These are the left and right landing legs at one end of a drone, and a hard landing puts 100 N upward on either foot. Take the hub plate's flat underside at the centre line as datum. They bolt there with M2.5 at 23 mm each side, 8 mm outboard of the leg plane, and at 14 mm each side, 8 mm inboard. They hold two 8 mm skid tubes, 126 mm each side and 184 mm down, and two rails in grommets with 12.7 mm seats for a 1.6 mm wall, 30 mm each side and 10 mm down. A battery plate with a 1 kg pack hangs 21 mm down on M2.5 screws at 14 mm each side. Bolt ends hanging 6.5 mm below the hub sweep across between 43 and 53 mm from the centre line. Yearly need: 4,000 pairs.

Two separate legs would put a joint where the landing moment is greatest, so I mould both as one arch in PA6-GF30; 4,000 a year pays for the mould. The crown bears on the hub plate, and lugs on either side of it take the bolts.

The arch is an I-section 9 mm thick, parted at mid-thickness. Skid eyes, grommet seats, nut traps and windows all run along the draw, so the mould needs no slides. The bolt and set-screw holes run across it and are drilled in a jig. The thighs have 2 mm flanges on a 1.6 mm web, the more lightly loaded shins 1.4 on 1.2 mm. I estimate 75 MPa at 100 N, still to be tested. Beside the crown the top edge drops 7 mm, which lets the bolt ends pass. Each foot is a closed eye, bored 8.2 mm and 12 mm long, with a boss for a set screw that holds the skid.

The model, in build123d:

```python
"""Leg pair. The moulding, drilled for its four bolts and the battery plate, and tapped for the skids' set screws.

The origin is on the floor at the centre line, with y up; the hub plate's underside, the brief's datum, is at y = 190."""

from build123d import *

small_hole = 2.7
gear_height = 190
gear_thick = 9
skid_x = 126
skid_d = 8
eye_r, eye_length, eye_play = 6, 12, 0.2
boss_d = 6  # round the skid's set screw, on the inner side of the foot
outer_foot, outer_bow, knee, shoulder = (129.5, 7), (132, 42), (102, 143), (54, 183)
inner_foot, inner_bow, inner_knee = (122, 7), (126.5, 45), (87, 135)
crown_x, saddle_x, bar_bottom = 34, 42, 169  # the crown bears on the hub plate; the bolt ends swing over the saddle
knee_r, saddle_r = 12, 6
leg_rib, knee_strut, bay_corner, bay_reach = 2, 2, 0.8, 20
leg_windows, leg_window = (((59, 168), (70, 160)), ((82, 150), (90, 143))), 7  # between end centres, and their width
leg_flange, leg_web, shin_web, groove_from = 1.4, 1.6, 1.2, 14  # I-section
lugs = ((23, 8), (14, -8))  # bolts under the hub, outboard and inboard of the arch
lug_width, lug_thick, lug_reach = 7, 2.5, 11.5
cross_rib = 1.4
trap_x, trap_width = 14, 5.3  # holds a nut of the battery plate by its flats
wall_draft, seat_draft, floor_r = 1, 0.6, 0.5
lead_in = 0.4
rail_x, rail_z = 30, 180  # standard gimbal rails: 10 mm tubes, 60 mm apart
grommet_seat = 12.7
m3 = 3
set_length = 5
skid_z = eye_r
boss_faces = [Plane((side * (skid_x - skid_d / 2 - set_length), skid_z, 0), z_dir=(-side, 0, 0)) for side in (1, -1)]
lug_holes = [Plane((side * x, gear_height, out), z_dir=(0, 1, 0)) for x, out in lugs for side in (1, -1)]
trap_holes = [Plane((side * trap_x, bar_bottom, 0), z_dir=(0, -1, 0)) for side in (1, -1)]


def rims(builder, d):
    """The round edges of that diameter."""
    return [e for e in builder.edges().filter_by(GeomType.CIRCLE) if abs(2 * e.radius - d) < 0.01]


def drafted(sketch, z0, z1, angle=wall_draft, rounded=0):
    """The sketch, true to size at z0 and narrowing toward z1, where its edges may be rounded."""
    base = Plane((0, 0, z0), z_dir=(0, 0, z1 - z0))
    with BuildPart() as prism:
        extrude(Pos(0, 0, z0) * sketch, abs(z1 - z0), base.z_dir)
        draft([f for f in prism.faces() if abs(f.normal_at().Z) < 0.5], base, angle)
        if rounded:
            fillet(prism.faces().sort_by(Axis(base.origin, base.z_dir))[-1].edges(), rounded)
    return prism.part


def corners_at(sketch, *points):
    return [v for v in sketch.vertices() if any(v.distance_to(p) < 0.01 for p in points)]


def leg_bay(corners, outside, inside, wall, corner):
    """The part of a polygon that lies `wall` within the leg's outer and inner edge."""
    with BuildSketch() as bay:
        Polygon(*corners, align=None)
        with Locations(outside.arc_center):
            Circle(outside.radius - wall, mode=Mode.INTERSECT)
        with Locations(inside.arc_center):
            Circle(inside.radius + wall, mode=Mode.SUBTRACT)
        fillet(bay.vertices(), corner)
    return bay.sketch


def leg_pair_moulding():
    """Two bowed legs and the bar between them as one arch of I-section, in the XY plane and parted at z = 0; +z faces away from the hub."""
    half = gear_thick / 2
    crown, saddle, haunch = (crown_x, gear_height), (saddle_x, shoulder[1]), (crown_x, bar_bottom)
    with BuildLine() as edge:
        shin_back = ThreePointArc(outer_foot, outer_bow, knee)
        Polyline(knee, shoulder, saddle, crown, (0, gear_height), (0, bar_bottom), haunch)
        shin_front = ThreePointArc(inner_foot, inner_bow, inner_knee)
        TangentArc(inner_knee, haunch, tangent=shin_front % 1)
        Line(inner_foot, outer_foot)
    with BuildSketch() as side_view:
        make_face(edge.edges())
        fillet(corners_at(side_view, knee, shoulder, haunch), knee_r)
        fillet(corners_at(side_view, saddle, crown), saddle_r)
    with BuildSketch() as outline:
        add(side_view.sketch)
        mirror(about=Plane.YZ)
    up_thigh = (Vector(shoulder) - Vector(knee)).normalized()
    inward = up_thigh.rotate(Axis.Z, 90)
    above_knee, below_knee = (Vector(knee) + up_thigh * (way * knee_strut / 2) for way in (1, -1))
    trap_half = trap_width / 2 + cross_rib
    with BuildSketch() as recess:  # from the nut trap round the grommet to the knee
        add(side_view.sketch)
        offset(amount=-leg_rib)
        split(bisect_by=Plane(above_knee, z_dir=up_thigh))
        split(bisect_by=Plane.YZ.offset(trap_x + trap_half))
        with Locations((saddle_x, rail_z)):  # props the flange where it dips
            Rectangle(cross_rib, 2 * bay_reach, mode=Mode.SUBTRACT)
        at_strut = [v for v in recess.vertices() if abs(abs(v.X - saddle_x) - cross_rib / 2) < 0.01]
        fillet(recess.vertices().group_by(Axis.X)[0] + recess.vertices().group_by(Axis(knee, up_thigh))[0] + at_strut, bay_corner)
    outboard = skid_x + 2 * eye_r
    shin = [below_knee, below_knee + inward * bay_reach, (inner_knee[0], groove_from), (outboard, groove_from), (outboard, knee[1])]
    bar_middle, bar_inside = (bar_bottom + gear_height) / 2, gear_height - bar_bottom - 2 * leg_rib
    with BuildSketch() as pockets:
        add(recess.sketch)
        mirror(about=Plane.YZ)
        with Locations((0, bar_middle)):
            RectangleRounded(2 * (trap_x - trap_half), bar_inside, bay_corner)
    with BuildSketch() as grooves:
        add(leg_bay(shin, shin_back, shin_front, leg_flange, bay_corner))
        mirror(about=Plane.YZ)
    with BuildSketch() as windows:
        for ends in leg_windows:
            SlotArc(Edge.make_line(*ends), leg_window)
        with Locations((trap_x, bar_middle)):
            RectangleRounded(trap_width, bar_inside, floor_r)
        mirror(about=Plane.YZ)
    with BuildSketch() as eye:
        Circle(eye_r)
    with BuildSketch() as lug:
        RectangleRounded(lug_width, lug_thick, floor_r, align=(Align.CENTER, Align.MAX))
    seat_r = (skid_d + eye_play) / 2
    with BuildPart() as arch:
        for side in (1, -1):
            add(drafted(outline.sketch, 0, side * half, seat_draft))
        for side in (1, -1):
            for bays, web in ((pockets, leg_web), (grooves, shin_web)):
                for bay in bays.faces():
                    add(drafted(bay, side * half, side * web / 2, rounded=floor_r), mode=Mode.SUBTRACT)
            for window in windows.faces():
                add(drafted(window, 0, side * half, -wall_draft), mode=Mode.SUBTRACT)
        for x, out in lugs:
            with Locations((x, gear_height), (-x, gear_height)):
                add(drafted(lug.sketch, 0, lug_reach * out / abs(out), seat_draft))
        with Locations((rail_x, rail_z), (-rail_x, rail_z)):
            Hole(grommet_seat / 2)
        chamfer(rims(arch, grommet_seat), lead_in)
        # Closed eyes round the skids, each with a boss for its set screw
        with BuildSketch(*boss_faces):
            Circle(boss_d / 2)
        extrude(amount=-set_length)
        for side in (1, -1):
            with Locations((skid_x, skid_z), (-skid_x, skid_z)):
                add(drafted(eye.sketch, 0, side * eye_length / 2))
        for side in (1, -1):
            with Locations(*[Plane((x, skid_z, side * eye_length / 2), z_dir=(0, 0, side)) for x in (skid_x, -skid_x)]):
                CounterSinkHole(seat_r, seat_r + lead_in, eye_length / 2, 90)
    return arch.part


with BuildPart() as arch:
    add(leg_pair_moulding())
    with Locations(*lug_holes, *trap_holes):
        Hole(small_hole / 2, 2 * leg_rib)
    with Locations(*boss_faces):
        Hole(m3 / 2, set_length + skid_d / 2)

result = arch.part
```
